This jaw closes the end of a repair stand's hollow arm and backs a rubber pad that grips a seatpost lying across the arm. From the arm's end face and centreline, the arm is 38 mm wide outside and its top is 24.5 mm up; its free room is 34 mm wide from 1.2 to 14.4 mm up and 16.8 mm wide from there to 22.5 mm, with M5 threads 12.5 mm to each side at 18.5 mm; the pad is 80 mm long, centred 18.5 mm up, with a flat back 14 mm high at 4.5 mm out, two 10 mm recesses 1.5 mm deep in it in line with the threads, flanks opening to 32 mm at 14.5 mm out, and 6 mm pegs with 7.2 mm barbs 28 mm to each side, and a slide runs below -3.5 mm. It takes 1.2 kN of clamping, 379 N along the post and 80 N m about the arm, outdoors; 20,000 are needed a year.

Three shapes meet here: a vee for the pad, a plug for the arm and wings that overhang it. One moulding in PA6-GF30 makes them all.

The vee follows the pad's back, with a wall that thins from 4.5 mm behind the flat to 2.5 mm at the tips, and runs the pad's full 80 mm. Its lower edge stays 4 mm above the slide.

A hollow plug reaches 25 mm into the arm with 0.15 mm of play a side at the arm's mouth, which the draft widens to 0.4 mm at the plug's inner end. It carries the twist and side load, so the two M5 screws mainly hold the jaw in. Their heads, 2.75 mm high, sink 1.5 mm into 10 mm counterbores over 3 mm seats; the other 1.25 mm stands in the pad's recesses.

The wings stand out 21 mm beyond each side of the arm, and the 80 N m loads their ends. Two ribs behind them, 2.6 mm thick and 6 mm deep, stiffen them.

The 6 mm peg holes widen to 8 mm at the back, where the pad's barbs spring open.

The part in FreeCAD (millimetres):

```python
"""Fixed jaw. The origin is on the arm's end face, 18.5 mm above the arm's centreline; +X points out of the arm and +Z up."""

from math import radians, sqrt, tan

import FreeCAD as App
import Part
from FreeCAD import Vector

DRAFT = 0.6  # moulded walls
ARM_H = 49
ARM_W = 38
ARM_WALL = 2
SHELF_Z = 1.2
PORT_Y = 12.5
PORT_D = 8.2
JAW_Z = 18.5
JAW_W = 80
VEE = ((0, 9), (13, 18), (14.5, 16), (4.5, 7))  # half a jaw: depth from its back, height from its middle
PAD_FACE = ((15.5, 19.5), (18.5, 16), (9.5, 4.5))
PAD_PEG_D, PAD_PEG_Y, BARB, BARB_LEN = 6, 28, 0.6, 2.3
SPIGOT_LEN, SPIGOT_WALL, JAW_SEAT, JAW_FIT = 25, 2.8, 3, 0.15  # the fixed jaw's plug, its wall under the screws, the jaw's play on the arm
WING_RIB_Z, WING_RIB_T, WING_RIB_H = 7.5, 2.6, 6
JAW_DEPTH = PAD_FACE[1][0]
X_AXIS = Vector(1, 0, 0)


def slope(length, angle=DRAFT):
    return length * tan(radians(angle))


def both_sides(half):
    """An outline from its upper half."""
    return [*half, *((u, -v) for u, v in reversed(half))]


def vee(outline):
    """A jaw-wide bar of this section, opening toward +X."""
    points = [Vector(x, -JAW_W / 2, z) for x, z in outline]
    return Part.Face(Part.makePolygon([*points, points[0]])).extrude(Vector(0, JAW_W, 0))


def drafted_block(y, z, width, height, depth):
    """A block centred on (y, z), narrowing from X = 0 to X = depth."""
    sections = []
    for x in (0, depth):
        dy, dz = width / 2 - slope(abs(x)), height / 2 - slope(abs(x))
        points = [
            Vector(x, y - dy, z - dz),
            Vector(x, y + dy, z - dz),
            Vector(x, y + dy, z + dz),
            Vector(x, y - dy, z + dz),
        ]
        sections.append(Part.makePolygon([*points, points[0]]))
    return Part.makeLoft(sections, True, True)


def vee_plate():
    plate = vee(both_sides(VEE)).common(drafted_block(0, 0, JAW_W, JAW_W, JAW_DEPTH))
    for y in (-PAD_PEG_Y, PAD_PEG_Y):
        plate = plate.cut(Part.makeCylinder(PAD_PEG_D / 2, JAW_DEPTH, Vector(0, y, 0), X_AXIS))
        plate = plate.cut(Part.makeCylinder(PAD_PEG_D / 2 + BARB + 0.4, BARB_LEN, Vector(0, y, 0), X_AXIS))
    return plate


def spigot_outline(x, inset, draw=0, corner=0.8):
    """The arm's free room, drawn in by the inset: wide below the screw threads, narrow between them.

    A further draw keeps the centres of the rounded corners.
    """
    inset += draw
    side, roof = ARM_W / 2 - ARM_WALL - inset, ARM_H / 2 - ARM_WALL - inset
    tongue, shoulder = PORT_Y - PORT_D / 2 - inset, JAW_Z - PORT_D / 2 - inset
    outer, inner = corner - draw, corner + draw
    half = [
        (side, SHELF_Z + inset, outer),
        (side, shoulder, outer),
        (tongue, shoulder, inner),
        (tongue, roof, outer),
    ]
    corners = [*half, *((-y, z, r) for y, z, r in reversed(half))]
    points = [Vector(x, y, z - JAW_Z) for y, z, _ in corners]

    arcs = []
    for i, point in enumerate(points):
        radius = corners[i][2]
        back = (points[i - 1] - point).normalize() * radius
        ahead = (points[(i + 1) % len(points)] - point).normalize() * radius
        middle = point + (back + ahead) * (1 - sqrt(0.5))
        arcs.append((point + back, middle, point + ahead))

    edges = []
    for i, (start, middle, end) in enumerate(arcs):
        edges.append(Part.Arc(start, middle, end).toShape())
        edges.append(Part.LineSegment(end, arcs[(i + 1) % len(arcs)][0]).toShape())
    return Part.Wire(edges)


def spigot(inset, angle):
    """A drafted bar from the jaw's wings to the plug's end."""
    front = spigot_outline(VEE[1][0], inset)
    end = spigot_outline(-SPIGOT_LEN, inset, slope(plug_length, angle))
    return Part.makeLoft([front, end], True, True)


# a hollow plug in the arm
plug_length = VEE[1][0] + SPIGOT_LEN
plug = spigot(JAW_FIT - slope(VEE[1][0]), DRAFT)
hollow = spigot(SPIGOT_WALL + JAW_FIT, -DRAFT)
jaw = (
    plug.cut(hollow)
    .cut(vee(both_sides([*VEE[:2], (JAW_DEPTH, VEE[1][1])])))
    .fuse(vee_plate())
)

# ribs behind the wings, round the arm's end
arm_side = ARM_W / 2 + JAW_FIT
rib_y = (JAW_W / 2 + arm_side) / 2
upper_rib = drafted_block(0, WING_RIB_Z, JAW_W, WING_RIB_T, -WING_RIB_H)
lower_ribs = [
    drafted_block(y, -WING_RIB_Z, JAW_W / 2 - arm_side, WING_RIB_T, -WING_RIB_H)
    for y in (-rib_y, rib_y)
]
jaw = jaw.multiFuse([upper_rib, *lower_ribs])

for y in (-PORT_Y, PORT_Y):
    jaw = jaw.cut(Part.makeCylinder(2.75, VEE[3][0], Vector(0, y, 0), X_AXIS))
    jaw = jaw.cut(Part.makeCylinder(5, VEE[3][0] - JAW_SEAT, Vector(JAW_SEAT, y, 0), X_AXIS))

result = jaw.removeSplitter()
Part.show(result)
```
